A vacuum blower's exhaust passes down through a steel shelf. A rubber elbow comes from above and another from below, and something rigid has to join them through the shelf.

Measured from the shelf's underside: the shelf is 3 mm thick and has a 51 mm hole. The upper elbow's mouth is at +16 mm, the lower one's at -12 mm. Both elbows have a bore of 49.7 mm and are 55 mm outside, so they cannot enter the hole. Each is held by a band clamp 9 mm wide, centred 7 mm in from its mouth.

The air is warm and filtered, sometimes damp. There is no load beyond the clamps' squeeze. One per machine, 300 a year.

A short length of standard pipe is enough: ABS, 50 mm outside with a 2 mm wall, sawn to 62 mm. It does not rust in damp air, and it is stiff enough for the band clamps to squeeze the rubber onto it.

At 50 mm it stretches the elbows' 49.7 mm bores slightly and still passes the 51 mm hole. The mouths are 28 mm apart, so 62 mm leaves 17 mm inside each elbow. The clamp's far edge lies 11.5 mm in, so the whole band bears on pipe with 5.5 mm to spare.

The ends are plain. The clamps hold the pipe, and it needs no bead or flange that would stop it passing the shelf.

The model, in build123d:

```python
"""Exhaust pipe. Passes the shelf, between two elbows. z = 0 is its lower end, 29 mm under the shelf's underside; z points up."""

from build123d import *

BASE = (Align.CENTER, Align.CENTER, Align.MIN)
CUT = Mode.SUBTRACT


def bore(points, d, plane=Plane.XY, depth=None):
    """Holes at points of a plane: through, or to a depth behind it."""
    with Locations(*(plane.location * Pos(u, v, -(depth or 0) / 2) for u, v in points)):
        Cylinder(d / 2, depth or 2000, mode=CUT)


def rod(d, z0, z1, mode=Mode.ADD):
    with Locations((0, 0, z0)):
        Cylinder(d / 2, z1 - z0, align=BASE, mode=mode)


HOSE_D = 50
JOINER_WALL = 2
EXHAUST_PIPE = (441, 62)  # lower end's height over the ground the machine stands on, not used here; length
length = EXHAUST_PIPE[1]
wall = JOINER_WALL

with BuildPart() as spigot:
    rod(HOSE_D, 0, length)
    bore([(0, 0)], HOSE_D - 2 * wall)

result = spigot.part
```
